Design the cylinder that a conveyor's belt runs round, one at each end of the machine, 600 a year. The belt is 600 mm wide and 7 mm thick. It must run at 1.25 m/s with the drum at 109 rpm, and stay central by itself.

All places count from the belt's middle. Two steel discs carry the cylinder on its shaft. They are 8 mm thick and 210.2 mm in diameter, with their outer faces at 305 mm on each side, and must sit square. Fixed guard cheeks stand at 313.5 mm.

Both runs of the belt together pull 3.5 kN. The driven drum passes on 235 N m, and up to 400 N m in a jam. Expect dust and wet sacks.

The speed sets the diameter: 1.25 × 60 / (π × 109) = 0.219 m, which is a stock tube size. For the undriven drum I use S235 tube, 219 × 5 mm, and turn only its ends. The driven drum has the same outside, but in rubber on a smaller tube.

At 620 mm long it gives the belt 10 mm to wander on each side and clears the guard cheeks by 3.5 mm.

To centre the belt, the radius falls by 1 mm over the last 150 mm at each end. The 320 mm between stays cylindrical, as the bare tube comes.

Each end is bored 13 mm deep, to 210.5 mm in the bare drum and to 185.2 mm in the driven one. The disc stops on the shoulder there, which sets it square and in place, and 5 mm of bore remains outside it for the weld.

Crown and bore together leave 3.25 mm of wall at the bare drum's ends. The driven drum has its crown in the rubber, and its tube keeps 4.25 mm. For the bare drum, a 3 mm tube cut the same way would keep only 1.25 mm, too little to weld to an 8 mm disc.

A driven drum of bare steel would slip in the belt. 235 N m at a radius of 109.5 mm takes 2.15 kN, so the runs pull 2.82 and 0.68 kN, and half a turn needs a friction of ln(2.82 / 0.68) / π = 0.45. Bare steel gives about 0.35 dry and 0.2 or less wet, which passes on 190 N m dry and at most 117 N m wet. So the driven drum is 193.7 × 5 mm S235 tube with grooved rubber bonded on, 12.65 mm thick once it is ground to 219 mm and the same crown. The rubber goes on after the discs are welded in, as the heat would loosen it. I ask the discs' designer for discs of 184.9 mm for this drum.

Grooved rubber keeps a friction of 0.25 when wet and dirty, still too little at 3.5 kN. I therefore ask the take-ups' designer to have the belt tightened until both runs together pull 5.8 kN. At 235 N m they then pull 3.97 and 1.83 kN, which needs ln(3.97 / 1.83) / π = 0.25. The shafts and bearings at both ends must carry the 5.8 kN too.

The model, in CadQuery, draws the driven drum, with tube and rubber as one body and without the grooves. With DRIVEN set to False it draws the bare one:

```python
"""Drum shell."""

import cadquery as cq

DRIVEN = True  # False for the drum at the other end, of bare steel
DRUM_D = 219
DRUM_L = 620
DRUM_T = 5
LAGGING_T = 12.65 if DRIVEN else 0  # grooved rubber on 193.7 tube, drawn as one body with it
CROWN, CROWN_L = 1, 150
DISC_T, DISC_RECESS = 8, 5
DISC_SEAT_D = 185.2 if DRIVEN else 210.5


def both_ends(half):
    """Completes an outline that is given from z = 0 outward."""
    return half + [(r, -z) for r, z in reversed(half)]


r, half, seat = DRUM_D / 2, DRUM_L / 2, DISC_SEAT_D / 2
shoulder = half - DISC_RECESS - DISC_T  # each disc stops on it

result = (
    cq.Workplane("XZ")
    .polyline(both_ends([(r, half - CROWN_L), (r - CROWN, half), (seat, half), (seat, shoulder), (r - LAGGING_T - DRUM_T, shoulder)]))
    .close()
    .revolve(360, (0, 0), (0, 1))
)
```
